Three loose blades on a robot mower are carried round by this disc, at 2,500 rpm and up to 2,900 on a full battery. The motor's hub sits on it with a 28 mm face, the datum, from which a 12 mm spigot reaches 3 mm down, with three M4 holes on a 19 mm circle. Each blade swings on an M4 shoulder screw at a radius of 85 mm, its seat 4 mm below the datum; the blade is 18 mm wide, reaches 24.6 mm outward and 10.4 mm back from the pivot, and pulls with 22 N. A fixed guard starts 9.8 mm above the datum, peak torque is 0.6 N·m, stones do hit it, and 50,000 are made a year.

Stones decide the material more than the 22 N pull does: glass-filled nylon takes blows, and is light, so the disc starts and stops quickly.

The radius is 95 mm because a blade knocked right back reaches 85 + 10.4 = 95.4 mm. It then all but disappears under the disc. The plate is only 3 mm thick. A rim 7 mm high and six ribs, all on top, keep it flat, while the underside stays nearly smooth and slides over the grass.

Nylon threads would loosen as blades are changed, so each pivot has a boss for a brass M4 insert 8 mm long. The boss also stands 1 mm below the plate, which lifts the blade clear of it. The spigot centres the disc in a 12.2 mm hole, and three M4 screws carry the torque. It is injection moulded, parted at the underside.

The part in CadQuery (millimetres):

```python
"""Cutting disc. z is 0 on its underside."""

import math
import cadquery as cq

PIVOT_R = 85
DISC_R = 95
HUB_PCD = 19
HUB_PILOT = 12


def lean(height, draft):
    return abs(height) * math.tan(math.radians(draft))


disc = (
    cq.Workplane("XZ")
    .polyline([
        (HUB_PILOT / 2 + 0.1, 0),
        (DISC_R, 0),
        (DISC_R - 0.2, 7),
        (DISC_R - 2.7, 7),
        (DISC_R - 2.9, 3),
        (HUB_PILOT / 2 + 0.1, 3),
    ])
    .close()
    .revolve(360, (0, 0, 0), (0, 1, 0))
)

rib_start, rib_end = 17, DISC_R - 1.5
ribs = (
    cq.Workplane("XY", origin=(0, 0, 2))
    .polarArray((rib_start + rib_end) / 2, 0, 360, 6)
    .rect(rib_end - rib_start, 2.2)
    .extrude(4, taper=0.55)
)

upper_bosses = (
    cq.Workplane("XY", origin=(0, 0, 2))
    .polarArray(PIVOT_R, 0, 360, 3)
    .circle(11.5 / 2)
    .extrude(5.5, taper=1)
)
lower_bosses = (
    cq.Workplane("XY", origin=(0, 0, -1))
    .polarArray(PIVOT_R, 0, 360, 3)
    .circle(11 / 2 - lean(2, 3))
    .extrude(2, taper=-3)
)

disc = disc.union(ribs).union(upper_bosses).union(lower_bosses)

pivot_holes = (
    cq.Workplane("XY", origin=(0, 0, -1))
    .polarArray(PIVOT_R, 0, 360, 3)
    .circle(5 / 2)  # for a brass insert M4
    .extrude(8.5)
)
hub_holes = (
    cq.Workplane("XY")
    .polarArray(HUB_PCD / 2, 60, 360, 3)
    .circle(4.3 / 2)
    .extrude(3)
)

result = disc.cut(pivot_holes).cut(hub_holes)
```
